A robot wheel has to be carried and driven by a gearmotor's shaft, with no other bearing, and come off with a hex key. Distances run outward from the gearbox's face.

- Shaft: 6 mm, ending at 22 mm; its last 12 mm has a flat, 5.4 mm across. The gearbox's boss ends at 6.5 mm and fixed screw heads reach 4.4 mm.
- Wheel: a flat seat, 29.5 mm across, at 20.3 mm. Behind it is a 12 mm bore, from 20.8 to 24.8 mm, and three M2.5 threads on a 23 mm circle.
- The wheel's place along the shaft must repeat without measuring.
- Load: 41 N, or 82 N when the base rocks, at up to 46 mm; 0.59 N m at stall; 330 rpm.
- 8,000 needed a year.

The shaft and the wheel must share one axis, so I turn this part from aluminium 6061 bar, with the flange holes and set screw threads drilled in a jig.

A flange, 28.5 mm across and 3 mm thick, sits on the wheel's seat. A pilot of 11.96 mm centres it in the 12 mm bore and leaves the three screws only to clamp. The barrel, 16 mm across, ends 1 mm short of the gearbox's boss.

The bore is 6.03 mm and 14.5 mm deep, reaching into the pilot, so the overhung wheel gets all but 1 mm of the free shaft. It ends in a shoulder: push until the shaft bottoms and the wheel is in place. A 4 mm hole through the shoulder vents the bore.

Two M4 set screws at 90 degrees lock it. They lie 5 mm from the barrel's end, where the whole of one screw lands on the flat; the other bears on the round of the shaft. The 5 mm wall gives them their thread. A 5 mm screw ends 0.6 mm below the barrel's top on the flat, and level with it on the round, where its rim stands up to 0.25 mm proud and touches nothing.

CAD program (build123d, mm):

```python
"""Coupling. The flange's face is z = 0. The bore slips on the gearmotor's 6 mm D shaft, and ends in a shoulder for it."""

from math import cos, radians, sin
from build123d import *

UP = (Align.CENTER, Align.CENTER, Align.MIN)


def polar(r, angle, about=(0, 0)):
    return about[0] + r * cos(radians(angle)), about[1] + r * sin(radians(angle))


BOSS_H = 6.5
SHAFT_D = 6
SHAFT_OUT = 15.5
SHAFT_SLIP = 0.03
SHAFT_TIP = BOSS_H + SHAFT_OUT
WHEEL_W = 31
WHEEL_OUT = 37
RUN = 0.04
PLATE_T = 1.5
EMBOSS_H = 1.2
PLATE_IN = WHEEL_W / 2 - PLATE_T  # the wheel's middle to a plate's inner face
HUB_D = 28.5
HUB_PCD = 23
HUB_SCREWS = 3
M25_CLEAR = 2.7
HUB_HALF = PLATE_IN + EMBOSS_H
HUB_FACE = HUB_HALF + PLATE_T
PILOT_D = 12
PILOT_L = 3.5
FLANGE_T, BARREL_D, COUPLING_L, VENT_D = 3, 16, 12.8, 4
SET_SCREW = 4
SET_SCREW_AT = 5
COUPLING_BORE = SHAFT_D + SHAFT_SLIP
COUPLING_BORE_L = SHAFT_TIP - (WHEEL_OUT - HUB_FACE - COUPLING_L)
EDGE = 0.3  # chamfers of the turned pieces
HUB_SCREWS_AT = [polar(HUB_PCD / 2, k * 360 / HUB_SCREWS) for k in range(HUB_SCREWS)]

r, barrel, pilot, bore, c = HUB_D / 2, BARREL_D / 2, (PILOT_D - RUN) / 2, COUPLING_BORE / 2, EDGE
floor = COUPLING_BORE_L - COUPLING_L
with BuildPart() as coupling:
    with BuildSketch(Plane.XZ):
        Polygon((bore + c, -COUPLING_L), (barrel - c, -COUPLING_L), (barrel, c - COUPLING_L), (barrel, -FLANGE_T), (r - c, -FLANGE_T), (r, c - FLANGE_T),
                (r, -c), (r - c, 0), (pilot, 0), (pilot, PILOT_L - c), (pilot - c, PILOT_L), (VENT_D / 2, PILOT_L), (VENT_D / 2, floor),
                (bore, floor), (bore, c - COUPLING_L), align=None)
    revolve(axis=Axis.Z)
    with Locations(*HUB_SCREWS_AT):
        Hole(M25_CLEAR / 2)
    with Locations((0, 0, SET_SCREW_AT - COUPLING_L)):
        for rotation in ((0, 90, 0), (-90, 0, 0)):
            Cylinder(SET_SCREW / 2, barrel, rotation=rotation, align=UP, mode=Mode.SUBTRACT)  # M4

result = coupling.part
```
